- Sits on a motor shaft between two 6005 ball bearings (25 × 47 × 12, with the large internal play of class C4) and sets the distance between their inner rings.
- The outer rings rest against both sides of a shoulder in the housing, 26 long and 42 in bore.
- Shaft: 25 diameter. Inner rings: 32 over their faces.
- One M8 screw at the shaft's end clamps the rings with about 15 kN. None of that force, nor the force of pressing the bearings on, may pass through the balls.
- Turns with the shaft at up to 2,400 rpm; damp air.
- 800 a year.

The length decides everything. If the sleeve were shorter than the housing's shoulder, the clamp would pull the inner rings together and load the balls. If it were longer, it would hold them apart and load the balls the other way. So it is 26 mm long, the same as the shoulder, and force goes from ring to ring. The bearings' play takes up only a few hundredths of difference, so a general tolerance of ±0.2 won't do: the drawing must ask for 26 ±0.01 with the end faces parallel within 0.01, and the housing's shoulder needs the same ±0.01.

An outside diameter of 31 keeps it on the inner ring's 32 mm face and 5.5 mm clear of the housing. The bore is 25.1, loose enough to slide on the shaft. One end has a 0.5 mm chamfer inside as a lead-in; at that end the face is 220 mm², and 15 kN presses it with 68 MPa.

Stainless 303 takes that easily, doesn't rust in damp air and cuts freely. It is a plain turned ring, made from bar.

CAD program (CadQuery, mm):

```python
"""Bearing spacer. As long as the housing's shoulder: it carries the press and the screw's clamp from ring to ring, past the balls, which keep their own C4 play"""

import cadquery as cq

LEAD = 0.5  # lead-in chamfer
BEARING_BORE = 25
BEARING_W = 12
BEARING_Z = (-4, 34)
SPACER_D = 31

SPACER_L = BEARING_Z[1] - BEARING_Z[0] - BEARING_W

inner, outer = BEARING_BORE / 2 + 0.05, SPACER_D / 2

result = (
    cq.Workplane("XZ")
    .polyline([(inner, 0), (outer, 0), (outer, SPACER_L), (inner + LEAD, SPACER_L), (inner, SPACER_L - LEAD)])
    .close()
    .revolve(360, (0, 0, 0), (0, 1, 0))
)
```
